Two sloping windows in a welding robot's arm give a wrench access to the joint bolts above. Each is shut by a cover in service. The two windows are mirror images. Measure from midway between the lower screws, up the slope and sideways.

- M5 threads: at 0 up, 36 either side; at 68 up, 40 either side.
- M4 threads: at 105 up, at −33, 0 and +33.
- The opening runs from 7 to 95 up; it is 126 wide at the bottom and 64 at the top.
- The flat begins 7.5 below the lower screws. On the minus side a wall stands at 68.5. On the plus side the flat reaches about 95 at 80 up, and narrows to about 60 at 126 up.
- Dust and spatter.
- 800 covers a year.

Mirror-image windows would normally need a left and a right cover. A flat plate with plain holes can simply be turned over, so one cut piece serves both.

It is 2 mm DC01 steel, laser cut, tumbled and powder coated on both faces, since either may end up outside.

The outline follows the room on the arm. Its straight edge stops at 68 mm, half a millimetre short of the wall. The other side reaches 93 mm, and the upper corners are cut back where the flat narrows. It runs from 7 mm below the lower screws to 126 mm above them, so it overlaps the opening all round.

Four 5.5 mm holes take the M5 screws, and three of 4.5 mm along the top take the M4s.

The model, in FreeCAD:

```python
"""Root window cover. x runs up the slope, with the lower screws at x = 106, and y runs sideways from midway between them."""

import math
import FreeCAD as App
import Part
from FreeCAD import Vector

SHEET = 2
CLEAR = {3: 3.4, 4: 4.5, 5: 5.5, 6: 6.6, 8: 9, 10: 11, 12: 13.5, 16: 18}
FACET_COVER = [(107, -60, 8), (210, -60, 8), (224, -38, 8), (224, 38, 8), (178, 85, 8), (122, 82, 8), (107, 52, 8)]
FACET_SCREWS = [(106, -36), (106, 36), (174, -40), (174, 40)]
FACET_BUTTONS = [(211, -33), (211, 0), (211, 33)]


def tangents(outline):
    """For each circle of an outline: where its arc begins, its middle, and where it ends."""
    normals = [math.atan2(b[1] - a[1], b[0] - a[0]) - math.acos((a[2] - b[2]) / math.dist(a[:2], b[:2]))
               for a, b in zip(outline, outline[1:] + outline[:1])]
    arcs = []
    for k, (u, v, r) in enumerate(outline):
        start = normals[k - 1]
        sweep = (normals[k] - start) % math.tau
        arcs.append([Vector(u + r * math.cos(start + sweep * t), v + r * math.sin(start + sweep * t), 0)
                     for t in (0, 0.5, 1)])
    return arcs


def sketch(outline):
    arcs = tangents(outline)
    edges = []
    for arc, following in zip(arcs, arcs[1:] + arcs[:1]):
        edges.append(Part.Arc(*arc).toShape())
        edges.append(Part.LineSegment(arc[2], following[0]).toShape())
    return Part.Face(Part.Wire(edges))


sheet = sketch(FACET_COVER).extrude(Vector(0, 0, SHEET))

holes = []
for d, points in ((CLEAR[5], FACET_SCREWS), (CLEAR[4], FACET_BUTTONS)):
    for x, y in points:
        holes.append(Part.makeCylinder(d / 2, SHEET + 2, Vector(x, y, -1)))

result = sheet.cut(holes)
Part.show(result)
```
